Each end of a lead screw turns in a bronze bush, 18 mm outside, whose axis lies 63 mm above the lower edge of a painted steel beam 45 mm high and 12 mm thick. This part holds the bush to the beam; 20,000 are needed a year. The bush's 22 mm flange presses on the part's outer side, flush with the beam's end, with 4.2 kN along the beam and up to 8 kN against a stop. The beam has two 10.5 mm holes, 13 mm from its end and 11 and 34 mm above its lower edge. A shackle swings as near as 30 mm to that end, and the workshop is damp.

The thrust acts 29 mm above the upper bolt and tries to tip the part along the beam, so it needs width in that direction. I bend one piece of 26 x 4 mm S355 flat into a keyhole: a loop of 9 mm inner radius round the bush, and a leg down each face of the beam.

At the upper bolt hole the two legs together have a section modulus of about 840 mm³. 8,000 x 29 / 840 gives 276 MPa, below the yield of 355.

The legs stand 12.3 mm apart, so they slip over the paint. Tightening the bolts draws them shut and closes the loop on the bush. The 10.5 mm holes are drilled through both legs after bending, so they line up, and their close fit limits how far the strap can shift. The finish is zinc.

CAD program (CadQuery, mm):

```python
"""Strap. About the screw's axis, X."""

from math import acos, atan2, cos, degrees, hypot, radians, sin
import cadquery as cq

BEAM_T = 12
BOLT_ZS = (11, 34)
BOLT_HOLE_D = 10.5  # ISO 273 fine, in beam and straps: these bolts take the screw's thrust
SCREW_Z = 63
BUSH_D = 18
STRAP_W, STRAP_FOOT, STRAP_T = 26, 1, 4
NECK_R, NECK_FLAT = 9.5, 4
FORK = BEAM_T + 0.3  # the legs slip over the paint; the bolts draw them shut, and the loop tight on its bush
LOOP_R = BUSH_D / 2
_arcs = LOOP_R + NECK_R + STRAP_T
NECK_ANGLE = degrees(acos((FORK / 2 + STRAP_T + NECK_R) / hypot(_arcs, NECK_FLAT)) - atan2(NECK_FLAT, _arcs))
NECK_DROP = _arcs * sin(radians(NECK_ANGLE)) + NECK_FLAT * cos(radians(NECK_ANGLE))


def neck(side, r, angle):
    """Point on a neck's bend, angle degrees up from the leg; side is 1 or -1."""
    a = radians(angle)
    return (side * (FORK / 2 + STRAP_T + NECK_R - r * cos(a)), r * sin(a) - NECK_DROP)


def loop(side, r):
    """Point where the loop of radius r meets the neck's flat."""
    a = radians(NECK_ANGLE)
    return (side * r * cos(a), -r * sin(a))


foot = STRAP_FOOT - SCREW_Z
leg_in, leg_out = FORK / 2, FORK / 2 + STRAP_T
neck_in, neck_out = NECK_R + STRAP_T, NECK_R
loop_out = LOOP_R + STRAP_T

strap = (
    cq.Workplane("YZ")
    .moveTo(leg_in, foot)
    .lineTo(*neck(1, neck_in, 0))
    .threePointArc(neck(1, neck_in, NECK_ANGLE / 2), neck(1, neck_in, NECK_ANGLE))
    .lineTo(*loop(1, LOOP_R))
    .threePointArc((0, LOOP_R), loop(-1, LOOP_R))
    .lineTo(*neck(-1, neck_in, NECK_ANGLE))
    .threePointArc(neck(-1, neck_in, NECK_ANGLE / 2), neck(-1, neck_in, 0))
    .lineTo(-leg_in, foot)
    .lineTo(-leg_out, foot)
    .lineTo(*neck(-1, neck_out, 0))
    .threePointArc(neck(-1, neck_out, NECK_ANGLE / 2), neck(-1, neck_out, NECK_ANGLE))
    .lineTo(*loop(-1, loop_out))
    .threePointArc((0, loop_out), loop(1, loop_out))
    .lineTo(*neck(1, neck_out, NECK_ANGLE))
    .threePointArc(neck(1, neck_out, NECK_ANGLE / 2), neck(1, neck_out, 0))
    .lineTo(leg_out, foot)
    .close()
    .extrude(STRAP_W / 2, both=True)
)

bolt_holes = (
    cq.Workplane("XZ")
    .pushPoints([(0, z - SCREW_Z) for z in BOLT_ZS])
    .circle(BOLT_HOLE_D / 2)
    .extrude(FORK, both=True)
)

result = strap.cut(bolt_holes)
```
